Each leg of a swinging tether loop on an underwater vehicle turns about an M6 button-head screw that must be fully tightened without clamping the leg, so every pivot needs a sleeve, 40 a year. Measured outward from the fork's flat face, which is tapped 13 mm deep for the screw, the leg is a flat 3.2 mm thick with a 9.3 mm eye; the screw is 16 mm long with a 10.5 mm head. In sea water a snagged tether loads one pivot with up to 1.25 kN across the screw, while the loop swings only slowly and seldom.

A tightened screw needs a solid stack under its head, and the leg needs a little air. So the sleeve is longer than the leg is thick: 3.8 mm against 3.2, which leaves 0.6 mm of play.

It is turned from stainless 316 bar, since it sits in sea water between a stainless screw and the leg. The outside is 9 mm in the 9.3 mm eye, and the bore is 6.2 mm for the screw. At 1.25 kN the leg bears with 1,250 / (9 x 3.2) = 43 MPa, which is low for steel that barely moves.

The screw's head covers the eye by only 0.6 mm all round, so the sleeve has a 13 mm flange, 1.6 mm thick, that keeps the leg on. With 5.4 mm of sleeve under the head, 10.6 mm of the screw is left in the fork, well over one and a half diameters.

Under the head, an M6 screw's neck is rounded and up to 6.8 mm wide. On a sharp 6.2 mm edge it would ride up and hold the head off the flange, so the bore has a 0.4 mm chamfer at the flange's end, which opens it to 7 mm.

The model, in OpenSCAD:

```openscad
// Bail bush.

$fn = 96;

BAIL_D = 8;
BUSH_D = 9;
BUSH_BORE = 6.2;
BUSH_FLANGE = [13, 1.6];  // diameter, thickness
BUSH_PLAY = 0.3;  // the bail swings into line with the pull
BUSH_CHAMFER = 0.4;  // clears the rounded neck under the screw's head

BAIL_FLAT_T = 0.4 * BAIL_D;
BUSH_L = BAIL_FLAT_T + 2 * BUSH_PLAY;

flange = BUSH_FLANGE[0];
thick = BUSH_FLANGE[1];

module bush() {
    rotate_extrude()
        polygon([
            [BUSH_BORE / 2, 0],
            [BUSH_D / 2, 0],
            [BUSH_D / 2, BUSH_L],
            [flange / 2, BUSH_L],
            [flange / 2, BUSH_L + thick],
            [BUSH_BORE / 2 + BUSH_CHAMFER, BUSH_L + thick],
            [BUSH_BORE / 2, BUSH_L + thick - BUSH_CHAMFER]
        ]);
}

bush();
```
